Stray magnetic fields could make a servo encoder miscount turns, because its pulse coil answers to a small magnet. Enclose the coil. Heights are from the bracket rim on which the part stands.

- Rim: bare aluminium, flat from 16.2 to 16.8 mm radius; the part must be earthed through it
- Inside: a plastic board support 31.6 mm across, with a key 19.6 mm wide and 2 mm high at the bottom. The coil's top is at 11.5 mm
- Outside: a plastic cover, 33.8 mm bore at its narrow end, end wall at 17.5 mm. It presses the part down through a 2 mm foam pad
- Eight leads rise on the upper side, within 20 mm of width, and loop back over the board's upper edge. The loops come down to 7.5 mm above the axis and reach a height of 17.2 mm
- About 88 °C, dry
- 100,000 a year

Soft steel leads a stray field round the coil, so the shield is a cup drawn from 0.8 mm DC01, trimmed and zinc plated.

Its inside is 31.8 mm across, 0.1 mm a side over the support. The wall then spans radii of 15.9 to 16.7 mm and lands on the rim's flat, where metal meets metal and earths it. At 16.1 mm high it clears the coil by nearly 4 mm. With a burr of 0.06 mm under its rim, it leaves 1.3 mm under the cover for the 2 mm pad, which holds it down without a screw.

Two cut-outs, 20 mm wide, open the sides. The lower one takes the support's key and stops the cup from turning. It is only 3 mm high, with 0.5 mm corners, because the key ends under 3 mm; open to 11.9 mm, it would bare the whole coil from below. The upper one runs the full height and on through the end, from 7 mm above the axis, so that the leads and their loops pass. That opening costs some shielding on top. The end also has a 6 mm hole in the middle.

The part in build123d (millimetres):

```python
"""Magnetic shield."""

from build123d import *

SIDE = 40
PLAY = 0.1
SUPPORT_D = 31.6
SHIELD_T = 0.8
SHIELD_H = 16.1
SHIELD_R = 2.5
SHIELD_HOLE = 6
SHIELD_GAP = 20
SHIELD_NOTCH_H = 3  # just clears the support's key, so that the wall covers the coil
SHIELD_NOTCH_R = 0.5
SHIELD_OPEN = 7
SHIELD_BORE = SUPPORT_D + 2 * PLAY


def half_section(points):
    """A face to revolve about z, from corners (radius, z) or (radius, z, corner radius)."""
    with BuildSketch(Plane.XZ) as section:
        Polygon(*[p[:2] for p in points], align=None)
        for r, z, size in (p for p in points if len(p) == 3):
            fillet(section.vertices().sort_by_distance((r, z, 0))[0], size)
    return section.sketch


def shield_cup():
    """The drawn cup, before its sides are trimmed away."""
    inside, outside = SHIELD_BORE / 2, SHIELD_BORE / 2 + SHIELD_T
    with BuildPart() as cup:
        revolve(half_section([(inside, 0), (outside, 0), (outside, SHIELD_H, SHIELD_R + SHIELD_T), (0, SHIELD_H), (0, SHIELD_H - SHIELD_T), (inside, SHIELD_H - SHIELD_T, SHIELD_R)]))
    return cup.part


with BuildPart() as shield:
    add(shield_cup())
    Hole(SHIELD_HOLE / 2)
    # Two side cut-outs: the lower one for the support's key; the upper one runs on up and through the end, for the leads and their loops
    with BuildSketch(Plane.XZ):
        RectangleRounded(SHIELD_GAP, 2 * SHIELD_NOTCH_H, SHIELD_NOTCH_R)
    extrude(amount=SUPPORT_D, both=True, mode=Mode.SUBTRACT)
    with BuildSketch():
        with Locations((0, SHIELD_OPEN)):
            RectangleRounded(SHIELD_GAP, SIDE, 2 * SHIELD_T, align=(Align.CENTER, Align.MIN))
    extrude(amount=SHIELD_H, mode=Mode.SUBTRACT)

result = shield.part
```
